The controller board of a small two-wheeled robot lies flat on four posts for 2.9 mm screws, at x -37.5 and 34.5, y ±22, measured from the robot's vertical axis with x forward. Two upright encoder boards, 15 mm wide, rise 3.5 mm past the post tops between y 7 and 8 on either side, with sockets on them that reach out to y 12.5, and they are already fitted when this board is lowered; four motor clamp screws with 4.2 mm heads lie below at x ±10, y ±29.5 and must stay reachable, and the cell's lead comes up at x -23.5, y 27.8 with a plug 7.8 mm wide and 4.5 mm thick. Ten leads plug in from above, with 47 ways at 2 mm pitch in all; the room ends at x -42 and 39 and at y ±32, and 20,000 boards are needed a year.

Most of the outline follows from what has to pass the board. It is 1.6 mm FR4, etched and routed, 79 x 60 mm, which leaves about 1 mm at front and rear and 2 mm at the sides.

Two slots of 16.2 x 7 mm let the encoder boards and their sockets through. They leave 0.6 mm at either end of a 15 mm board, so the slots also steady its free top, and the motors' plugs end up beside their sockets on this board.

Four notches, 4.6 mm wide, in the long edges let a screwdriver down to the motor clamps, so a drive can be tightened without lifting the electronics. A fifth notch, 9 mm wide, is open at the edge, so the cell's lead can be fed up past the fitted board with its plug on.

The 47 pin holes are 0.8 mm. The four screw holes are 3.2 mm, for 2.9 mm screws.

The part in FreeCAD (millimetres):

```python
"""Main board."""

import math
import FreeCAD as App
import Part
from FreeCAD import Vector

BIG_CLEAR = 3.2
CLAMP_SCREW_X = 10
CLAMP_SCREW_Y = 29.5
CELL_X = -23.5
THICK = 1.6
BOARD_CORNER = 2
MAIN_L = 79
MAIN_W = 60
MAIN_X = -1.5
MAIN_HOLES = [(MAIN_X + x, y) for x in (-36, 36) for y in (-22, 22)]
MAIN_SLOT_L, MAIN_SLOT_W, MAIN_SLOT_Y = 16.2, 7, 9.9  # each encoder board stands up through a slot, which steadies it
DRIVER_NOTCH, LEAD_NOTCH_W, LEAD_NOTCH_Y = 4.6, 9, 25.8
PITCH = 2
PIN_HOLE = 0.8
LEADS = {
    "motor": ("M1", "GND", "A", "B", "+3V3", "M2"),
    "sensor": ("+3V3", "EMIT", "OUT", "GND"),
    "lamp": ("RED", "VSYS", "GREEN", "BLUE", None),  # the fifth way is empty, and keeps this plug out of the sensors' sockets; a sensor's plug still goes into this one, off to one side
    "speaker": ("SPK+", "SPK-"),
    "microphone": ("MIC", "GND"),
    "cell": ("CELL+", "GND", "NTC"),
    "rear": ("CHARGING", "D-", "D+", "VBUS", "ON", "GND", "FULL"),
    "reader": ("CS", "SCK", "MOSI", "MISO", "IRQ", "GND", "RST", "+3V3"),
}
SOCKETS = {
    "left motor": ("motor", 0, 3.35, 0),
    "right motor": ("motor", 0, -3.35, 180),
    "left sensor": ("sensor", 25.5, 23, 90),
    "right sensor": ("sensor", 25.5, -23, 90),
    "lamp": ("lamp", 30, 0, 90),
    "speaker": ("speaker", 33, -15, 90),
    "microphone": ("microphone", 33, 15, 90),
    "cell": ("cell", CELL_X, 20.5, 0),
    "rear": ("rear", -32.5, 0, -90),
    "reader": ("reader", -22, 0, -90),
}
SIDES = (1, -1)
CLAMP_HOLES = [(a * CLAMP_SCREW_X, b * CLAMP_SCREW_Y) for b in SIDES for a in SIDES]


def row(ways, pitch=PITCH):
    return [(k - (ways - 1) / 2) * pitch for k in range(ways)]


def pins(lead, x, y, turn):
    """Where a lead's pins lie on a board."""
    return [(x + s * math.cos(math.radians(turn)), y + s * math.sin(math.radians(turn))) for s in row(len(LEADS[lead]))]


def drill(places, d):
    return [Part.makeCylinder(d / 2, THICK, Vector(x, y, 0)) for x, y in places]


def rounded_plate(x, y, length, width, radius):
    """A plate centred on (x, y), with rounded corners."""
    box = Part.makeBox(length, width, THICK, Vector(x - length / 2, y - width / 2, 0))
    corners = [e for e in box.Edges if e.BoundBox.ZLength > THICK / 2]
    return box.makeFillet(radius, corners)


def slot(x, y, separation, width):
    """A round-ended slot along y, centred on (x, y)."""
    r, h = width / 2, separation / 2
    a, b = Vector(x + r, y - h, 0), Vector(x + r, y + h, 0)
    c, d = Vector(x - r, y + h, 0), Vector(x - r, y - h, 0)
    wire = Part.Wire([
        Part.LineSegment(a, b).toShape(),
        Part.Arc(b, Vector(x, y + h + r, 0), c).toShape(),
        Part.LineSegment(c, d).toShape(),
        Part.Arc(d, Vector(x, y - h - r, 0), a).toShape(),
    ])
    return Part.Face(wire).extrude(Vector(0, 0, THICK))


board = rounded_plate(MAIN_X, 0, MAIN_L, MAIN_W, BOARD_CORNER)
cuts = [rounded_plate(0, s * MAIN_SLOT_Y, MAIN_SLOT_L, MAIN_SLOT_W, BOARD_CORNER / 2) for s in SIDES]
# the cell's lead rises here
cuts.append(rounded_plate(CELL_X, MAIN_W / 2, LEAD_NOTCH_W, MAIN_W - 2 * LEAD_NOTCH_Y, BOARD_CORNER / 2))
# a driver reaches the motor clamps' screws
cuts += [slot(x, math.copysign(MAIN_W / 2, y), MAIN_W - 2 * CLAMP_SCREW_Y, DRIVER_NOTCH) for x, y in CLAMP_HOLES]
cuts += drill(MAIN_HOLES, BIG_CLEAR)
cuts += drill([p for socket in SOCKETS.values() for p in pins(*socket)], PIN_HOLE)

result = board.cut(cuts)
Part.show(result)
```
